Between the palm of a robot hand and its thumb there is a gap that needs a flexible cover against dust and fingers, 500 a year, for dry indoor use. The thumb swivels 98 degrees about an axis along the hand and flexes 52 degrees about a crosswise axis 14.6 mm further out, and the cover may pull on it with no more than about 5 N. Its wide end lies in a recess 0.8 mm deep in the palm's two plastic shells, with eight holes of 2.4 mm in one and four in the other, all through a 1.2 mm wall that is open from inside during assembly; its narrow end grips a housing of 16 × 17.2 mm with 3 mm corners, which has a groove 2.2 mm wide and 0.7 mm deep on each 16 mm-apart side, 31 mm beyond the flexion axis. From 33 mm beyond that axis a rubber cuff 0.8 mm thick goes round the housing, and the cover ends there. From inside, the thumb's bracket presses the cover's flank aside when the thumb lies flat, and the end of the thumb's nut presses on its rear when the thumb shuts.

A plain sleeve would have to stretch over 98 degrees of swivel and would pull on the thumb. This one stores its length in four pleats with a skin of about 1 mm. The first two valleys are 4.8 mm deep at the front and the last 4 mm, so the skin unfolds and hardly stretches.

Soft silicone, Shore A 30, moulded round a core, folds easily and can be stretched off the core in spite of the pleats.

The foot fills the 0.8 mm recess and stands 0.7 mm proud. Twelve barbs, 3.4 mm across, lock behind the 2.4 mm holes. Each has a 1.4 mm tail by which pliers pull it through from inside, so no glue is needed and the boot can be changed.

The neck is 0.3 mm a side smaller than the housing and grips it. Two inner beads, 2 mm wide and 9 mm long, lie in the grooves and stop it from sliding. They stand 0.68 mm out of the neck as moulded, and so fill the grooves' depth but for 0.02 mm. Measured from the housing's face, without the 0.3 mm by which the neck stretches, they would stand out only 0.38 mm and fill little more than half of it. A thicker roll round the neck stiffens it over the beads.

The model, in build123d:

```python
"""Boot, drawn in its place on the hand: x runs from the fingers to the wrist, the thumb is on +y and the palm faces +z.

The swivel axis runs along x at y = 26.3 and z = 24.5, and the thumb stands 50 degrees from the plane of the palm.
The back cover is the palm's lower shell, the one with four holes.
"""

import functools
import math
from build123d import *

PLAY = 0.1  # a side, between bead and groove; also added to the neck's thickness
SLIP = 0.02
SWIVEL_Y, SWIVEL_Z = 26.3, 24.5
SWIVEL_POSE = 50
THUMB_ORIGIN = (-39.6, 12)  # along and out from the swivel axis
THUMB_SLOPE = 39
THUMB_W = 16
THUMB_BACK = -21.3
THUMB_FRONT = -4.1
CUFF_TO = -39
CUFF_WALL = 0.8
NECK_BEAD_X, NECK_BEAD_W, NECK_BEAD_H, NECK_BEAD_L = -37, 2.2, 0.7, 9  # inside the boot's neck, in a groove on each side of the housing
PALM_TOP, PALM_SLOPE, SEAM_BELOW = 40.5, 0.055, 21.5  # the palm's face and the seam fall toward the fingers
WALL, RECESS, SIDE_DRAFT = 2, 0.8, 0.3
PALM_PLAN = [((-104.8, 6), (-101.8, 6), (-88, 6)), ((-103.9, -8), (-100.9, -7.6), (-87.4, -6)), ((-101.5, -20), (-98.6, -19), (-86, -16)),
             ((-99, -29), (-96.3, -26), (-84.6, -22)), ((-97, -35), (-95, -29), (-83.4, -25.4)), ((-93.5, -38.2), (-92.5, -30.2), (-81, -27.4)),
             ((-86, -39), (-86, -30.5), (-76, -28.4)), ((-72, -39.9), (-72, -30.6), (-66, -29)), ((-54, -41), (-54, -30.6), (-52, -29.6)),
             ((-37, -41.8), (-37, -30.6), (-38, -29.8)), ((-23, -41.7), (-26, -30.2), (-27, -29.4)), ((-13, -38.8), (-19.5, -28.4), (-21, -27.4)),
             ((-7.6, -31.5), (-16.6, -24), (-18, -23)), ((-5.8, -19), (-15.8, -15), (-17, -14)), ((-5.4, 0), (-15.6, 0), (-16.8, 0)),
             ((-5.8, 19), (-15.8, 15), (-17, 14)), ((-7.4, 31.5), (-16.6, 24), (-18, 23)), ((-12.6, 38.6), (-19.5, 28.6), (-21, 27.4)),
             ((-23, 41), (-26, 30.6), (-27, 29.4)), ((-38, 41.2), (-38, 31.4), (-38, 29.8)), ((-56, 41.2), (-56, 32.2), (-53, 29.8)),
             ((-74, 41), (-74, 32.8), (-68, 29.6)), ((-88, 40.2), (-88, 32.6), (-78, 29)), ((-96, 39.2), (-95, 32.4), (-83, 28)),
             ((-100, 36), (-97.8, 31), (-85.4, 26)), ((-102, 29.5), (-99.4, 27), (-86.5, 22.5)), ((-104, 19), (-101, 18.4), (-87.5, 16))]
FOOT_PROUD = 0.7
FOOT_EDGE = [(-71.5, 47), (-71, 30), (-67.5, 18.5), (-59, 12.4), (-42, 11.2), (-26, 10.8), (-18, 12), (-14.6, 19), (-12.4, 30), (-12, 47)]
FOOT_LOW = 11
ANCHOR_D, ANCHOR_BARB, ANCHOR_HEAD = 2.4, 0.5, 1.3
TAIL_D, TAIL_L = 1.4, 2.5  # the tail stands 1.8 out of the shell's inside before the barb meets its hole
BOOT_ANCHORS = [(-69.3, 32), (-68, 27.8), (-67.3, 22.8), (-61.8, 16.3), (-55, 15.5), (-44, 14.2), (-33, 14.2), (-21, 14.2)]
SKIRT_ANCHORS = [(-64, 13.2), (-52, 13.2), (-36, 13.6), (-16, 14.6)]  # x and z on the back cover
BOOT_ROOT = [(-66, -1, -18.5, 1, 14.6, 2, 0), (-66.5, 5.5, -18.3, 7.5, 15, 5, 0), (-67, 10.6, -17.6, 14, 15.6, 7.5, 0.5), (-68.4, 13.6, -15.8, 18.8, 16.8, 9.6, 1.4)]
BOOT_CRESTS = [(-71.5, 15.8, -12.5, 22.3, 19, 11, 2), (-68.2, 19.6, -16, 31, 17.5, 9, 3), (-66, 23.6, -21.6, 35.4, 15.4, 5, 14), (-65, 28, -32.6, 42, 14, -1, 6)]
BOOT_VALLEYS = [(4.8, 5.2, 4.2), (4.8, 5, 4.2), (4, 4, 3.4)]  # depth at the front, the rear and the flanks: they hold the skin that the thumb's whole travel takes
BOOT_SCOOP = [(0.24, 0.62, 1.4, 0.2), (0.5, 1, 1.1, 0), (0.76, 0.62, 1.4, -0.2)]  # across a valley: share of the pitch, of the depth and of the wall, and the flank's rise
BOOT_THROAT = [(-63.8, 31, -37.6, 44.2, 11.6, -1, 3), (-63.8, 34.4, -43.6, 47.2, 10.2, -0.5, 1)]
BOOT_WALL, BOOT_LAND, BOOT_GRIP, BOOT_STRETCH, BOOT_ROLL = 1, 0.9, 4, 0.3, 0.7  # the roll runs round the neck, next to the cuff
SWIVEL = Pos(0, SWIVEL_Y, SWIVEL_Z) * Rot(SWIVEL_POSE - 90, 0, 0)
THUMB_ON_SWIVEL = Pos(THUMB_ORIGIN[0], 0, THUMB_ORIGIN[1]) * Rot(0, THUMB_SLOPE, 0) * Rot(180, 0, 0)
THUMB = SWIVEL * THUMB_ON_SWIVEL
PALM_FACE = Plane((0, 0, PALM_TOP), x_dir=(1, 0, PALM_SLOPE), z_dir=(-PALM_SLOPE, 0, 1))
CUT = Mode.SUBTRACT


def outline(*corners):
    """A face from corners (x, y) or (x, y, radius), facing +z."""
    points = [Vector(*c[:2]) for c in corners]
    turns = []
    for k, c in enumerate(corners):
        p, r = points[k], c[2] if len(c) > 2 else 0
        a, b = (points[k - 1] - p).normalized(), (points[(k + 1) % len(points)] - p).normalized()
        half = math.radians(a.get_angle(b)) / 2
        turns.append([p + a * (r / math.tan(half)), p + (a + b).normalized() * (r / math.sin(half) - r), p + b * (r / math.tan(half))] if r else [p])
    return closed(turns)


def closed(turns):
    """Joins corners and three-point arcs by straight lines."""
    edges = []
    for before, turn in zip(turns[-1:] + turns, turns):
        edges.append(Edge.make_line(before[-1], turn[0]))
        if len(turn) == 3:
            edges.append(Edge.make_three_point_arc(*turn))
    face = Face(Wire(edges))
    return face if face.normal_at().Z > 0 else -face


def loop(points, parts=1):
    """A smooth closed wire through the points, in so many edges."""
    p = [Vector(point) for point in points]
    tangent = lambda k: (p[(k + 1) % len(p)] - p[k - 1]) * (2 / 3) - (p[(k + 2) % len(p)] - p[k - 2]) / 12
    step = len(p) // parts
    return Wire([Edge.make_spline((p + p)[k:k + step + 1], [tangent(k), tangent(k + step)], parameters=list(range(step + 1)), scale=False) for k in range(0, len(p), step)])


def oval(fullness, count, first=0):
    """Points round a unit oval: fullness 2 is an ellipse, 4 nearly square."""
    turns = [(math.cos(math.tau * k / count), math.sin(math.tau * k / count)) for k in range(first, first + count)]
    return [(c / size, s / size) for c, s in turns for size in [(abs(c) ** fullness + abs(s) ** fullness) ** (1 / fullness)]]


def skinned(*bands):
    """A solid from lofted bands of wires; each band starts on the last wire of the one before."""
    faces = [Face(bands[0][0]), *(face for band in bands for face in Shell.make_loft(band).faces()), Face(bands[-1][-1])]
    return Solid(Shell(faces)).fix()


def seam_z(x):
    return PALM_TOP - SEAM_BELOW + PALM_SLOPE * x


@functools.cache
def palm_body(inset=0, side=0):
    """The palm's skin, drawn in by inset. side 1 or -1: only what lies above or below the seam."""
    seam = [Vector(row[0]) for row in PALM_PLAN]
    inward = [(seam[(k + 1) % len(seam)] - seam[k - 1]).normalized().rotate(Axis.Z, 90) for k in range(len(seam))]
    rim = [p + n * inset for p, n in zip(seam, inward)]

    def shoulder(angle):
        points = []
        for p, start, n, row in zip(seam, rim, inward, PALM_PLAN):
            crown = Vector(row[1])
            q = crown + (start + n * SIDE_DRAFT - crown) * math.cos(angle)
            points.append((q.X, q.Y, seam_z(q.X) + SEAM_BELOW - inset - ((p - crown).length * 1.1 - inset) * (1 - math.sin(angle))))
        return loop(points, 9)

    def belly(angle):
        points = []
        for start, row in zip(rim, PALM_PLAN):
            q = Vector(row[2]) + (start - Vector(row[2])) * math.cos(angle) * (1 - 0.04 * math.sin(angle))
            points.append((q.X, q.Y, inset + (seam_z(start.X) - inset) * (1 - math.sin(angle))))
        return loop(points, 9)

    quarter = [math.pi / 2 * k / 6 for k in range(7)]
    below, above = [belly(a) for a in quarter[::-1]], [shoulder(a) for a in quarter]
    bands = [below, [below[-1], above[0]], above]
    return skinned(*{0: bands, 1: bands[1:], -1: bands[:1]}[side])


def foot_field():
    """Where the boot's foot lies on the shells."""
    with BuildPart() as field:
        with BuildSketch(Plane.XY.offset(FOOT_LOW)):
            with BuildLine():
                Spline(*FOOT_EDGE)
                Line(FOOT_EDGE[-1], FOOT_EDGE[0])
            make_face()
        extrude(amount=40, dir=(0, 0, 1))
    return field.part


def anchor_places(points):
    """On the floor of the recess, square to the palm's face."""
    return [PALM_FACE.offset(-RECESS).location * Pos(x, y) for x, y in points]


def skirt_places():
    """Where the boot's skirt is anchored in the back cover's side."""
    hits = [palm_body(RECESS).find_intersection_points(Axis((x, 60, z), (0, -1, 0)))[0] for x, z in SKIRT_ANCHORS]
    return [Plane(point, z_dir=normal).location for point, normal in hits]


def anchor():
    """A barb under the silicone, with a tail by which pliers pull it through from the shell's inside."""
    r, wall = ANCHOR_D / 2, WALL - RECESS + 0.02
    with BuildPart() as tail:
        with BuildSketch(Plane.XZ):
            add(outline((0, 0.3), (r, 0.3), (r, -wall), (r + ANCHOR_BARB, -wall), (r + ANCHOR_BARB, -wall - 0.3), (TAIL_D / 2, -wall - ANCHOR_HEAD),
                        (TAIL_D / 2 - 0.1, -wall - ANCHOR_HEAD - TAIL_L), (0, -wall - ANCHOR_HEAD - TAIL_L)))
        revolve(axis=Axis.Z)
    return tail.part


def pleat(row):
    """One ring of the boot: an oval that sags at its flanks, as the palm's edge under it does."""
    x0, r0, x1, r1, half, sag, lift = row
    points = []
    for c, s in oval(2.6, 24):
        f = (1 + c) / 2
        r = r0 + (r1 - r0) * f - sag * (math.hypot(s, 0.3) - 0.3) / 0.75 + lift * s * (1 + s) / 2 * f * f
        points.append((SWIVEL * Pos(x0 + (x1 - x0) * f, -half * s, r)).position)
    return loop(points, 4)


def boot_neck(x, more):
    middle, half = (THUMB_BACK + THUMB_FRONT) / 2, (THUMB_FRONT - THUMB_BACK) / 2
    return loop([(THUMB * Pos(x, (THUMB_W / 2 + more) * s, middle - (half + more) * c)).position for c, s in oval(6, 24)], 4)


def boot_body(wall=0):
    """The pleated skin or, with a wall, the room inside it, which runs past both ends."""
    def moved(row, front, rear, flank, rise=0):
        return (row[0] + front, row[1] + rise, row[2] - rear, row[3] + rise, row[4] - flank, *row[5:])

    def ring(row, inset, rise=0):
        return pleat(moved(row, inset, inset, inset, rise))

    lands = [[ring(row, 2.4 * wall, way * (BOOT_LAND - 0.5 * wall) / 2) for way in (-1, 1)] for row in BOOT_CRESTS]
    sole = ring((*BOOT_ROOT[0][:5], 0, 0), wall, -5 - wall)
    bands = [[sole, *(ring(row, wall * (1.1 + 0.15 * k)) for k, row in enumerate(BOOT_ROOT)), lands[0][0]], lands[0]]
    for k, depths in enumerate(BOOT_VALLEYS):
        between = lambda f: [a + (b - a) * f for a, b in zip(*BOOT_CRESTS[k:k + 2])]
        scoop = [ring(moved(between(f), *(d * part for d in depths)), wall * thick, rise * (1 - 3.5 * wall)) for f, part, thick, rise in BOOT_SCOOP]
        bands += [[lands[k][1], *scoop, lands[k + 1][0]], lands[k + 1]]
    grip = [boot_neck(x, -BOOT_STRETCH if wall else CUFF_WALL + PLAY + roll) for x, roll in ((CUFF_TO + BOOT_GRIP, 0), (NECK_BEAD_X, BOOT_ROLL), (CUFF_TO - wall, 0))]
    bands += [[lands[-1][1], *(ring(row, wall * thick, -wall * drop) for row, (thick, drop) in zip(BOOT_THROAT, ((1.3, 0.9), (1.1, 0.5)))), grip[0]], grip]
    return skinned(*bands)


def boot_skin():
    """Foot and pleats as one body."""
    with BuildPart() as skin:
        add(palm_body(-FOOT_PROUD))
        add(foot_field(), mode=Mode.INTERSECT)
        add(boot_body())
    return skin.part


def boot_anchors():
    return [place * anchor() for place in anchor_places(BOOT_ANCHORS) + skirt_places()]


def neck_beads():
    """They lie in the grooves of the thumb's housing, and keep the boot's neck from sliding."""
    with BuildPart() as beads:
        with Locations(*[THUMB * Pos(NECK_BEAD_X, side * THUMB_W / 2, (THUMB_BACK + THUMB_FRONT) / 2) for side in (-1, 1)]):
            Box(NECK_BEAD_W - 2 * PLAY, 2 * (BOOT_STRETCH + NECK_BEAD_H - SLIP), NECK_BEAD_L)  # the neck is moulded inside the housing's face
    return list(beads.solids())


with BuildPart() as boot:
    add(boot_skin())
    add(palm_body(RECESS), mode=CUT)
    add(boot_body(BOOT_WALL), mode=CUT)
    add(boot_anchors() + neck_beads())

result = boot.part
```
